Wanted: the pinion on the gear motor that lifts a balance's calibration weight. It drives an acetal wheel with 36 teeth, module 0.6, 20 degree pressure angle, at a centre distance of 16.2 mm. The pair should have 0.1 mm of backlash, half of it from this part.

Distances run along the motor's shaft from its mounting face:

- Shaft: 3 mm across, ending at 10 mm; a flat over the last 9 mm leaves 2.5 mm
- Motor screws: heads up to 3.1 mm, 4.5 mm from the axis
- Wheel's teeth: 4.5 to 12.5 mm
- Cam on the same wheel: from 12.5 mm, up to 11 mm in radius

The pinion is pushed onto the shaft by a ram that comes through a 4 mm hole opposite, where nobody can see or measure its position. It must hold there by itself.

The motor gives up to 60 N mm at 30 rpm, for a few seconds per calibration. Rooms are at 10 to 30 °C, and no oil is planned. We build 4,000 balances a year, with one pinion each.

Centre distance and module call for 2 x 16.2 / 0.6 - 36 = 18 teeth. That is just above the 17 at which 20 degree teeth begin to be undercut.

I mould it in PA6, because it runs dry against acetal and unlike plastics wear each other less. Full motor torque puts 60 / 5.4 = 11 N on a tooth. Over 6.7 mm of shared width that bends it with 11 / (6.7 x 0.6 x 0.31), about 9 MPa, which nylon carries easily.

The D-shaped bore is 2.94 mm, so it grips the 3 mm shaft, and its flat takes the torque. It is blind and 6 mm deep. The ram pushes on the closed end until the shaft's end meets the bottom, which places the pinion without measuring. A 0.3 mm chamfer guides the shaft in.

The pinion is 7.2 mm long and so lies from 4 to 11.2 mm. This clears the screw heads by 0.9 mm and the cam by 1.3 mm. The second gap is needed, since the teeth reach to 10.2 mm from the wheel's axis, inside the cam's radius.

CAD program (FreeCAD, mm):

```python
"""Pinion. z runs along the shaft, away from the motor; z = 0 is the bore's open end, 4 mm from the motor's mounting face."""

import FreeCAD as App
import Part
from FreeCAD import Vector
from math import acos, cos, pi, radians, sin, sqrt, tan

MODULE = 0.6
PINION_N = 18
BACKLASH = 0.1
PINION_W = 7.2
PINION_BORE = 2.94
PINION_FLAT = 1  # from the axis to the flat of the D
PINION_DEPTH = 6


def gear(teeth):
    """Involute teeth at 20 degrees, one of them on +x."""
    pitch = MODULE * teeth / 2
    base, root, tip = pitch * cos(radians(20)), pitch - 1.25 * MODULE, pitch + MODULE
    involute = lambda r: tan(acos(min(1, base / r))) - acos(min(1, base / r))
    half = lambda r: pi / (2 * teeth) - BACKLASH / (4 * pitch) + involute(pitch) - involute(r)
    polar = lambda r, angle: Vector(r * cos(angle), r * sin(angle), 0)
    step = 2 * pi / teeth
    outline = []
    for i in range(teeth):
        point = lambda r, side: polar(r, i * step + side * half(r))
        outline += [
            Part.LineSegment(point(root, -1), point(base, -1)),
            Part.Arc(point(base, -1), point(pitch, -1), point(tip, -1)),
            Part.LineSegment(point(tip, -1), point(tip, 1)),
            Part.Arc(point(tip, 1), point(pitch, 1), point(base, 1)),
            Part.LineSegment(point(base, 1), point(root, 1)),
            Part.Arc(
                point(root, 1),
                polar(root, (i + 0.5) * step),
                polar(root, (i + 1) * step - half(root)),
            ),
        ]
    return Part.Face(Part.Wire([curve.toShape() for curve in outline]))


pinion = gear(PINION_N).extrude(Vector(0, 0, PINION_W))

# D bore, tight on the motor's 3 mm shaft
radius = PINION_BORE / 2
x = sqrt(radius**2 - PINION_FLAT**2)
left, right = Vector(-x, PINION_FLAT, 0), Vector(x, PINION_FLAT, 0)
bore = Part.Wire([
    Part.Arc(left, Vector(0, -radius, 0), right).toShape(),
    Part.LineSegment(right, left).toShape(),
])
pinion = pinion.cut(Part.Face(bore).extrude(Vector(0, 0, PINION_DEPTH)))

# the mouth of the bore: the only edges centred this near the origin
mouth = [e for e in pinion.Edges if e.CenterOfMass.Length < radius]
pinion = pinion.makeChamfer(0.3, mouth)

result = pinion
Part.show(result)
```
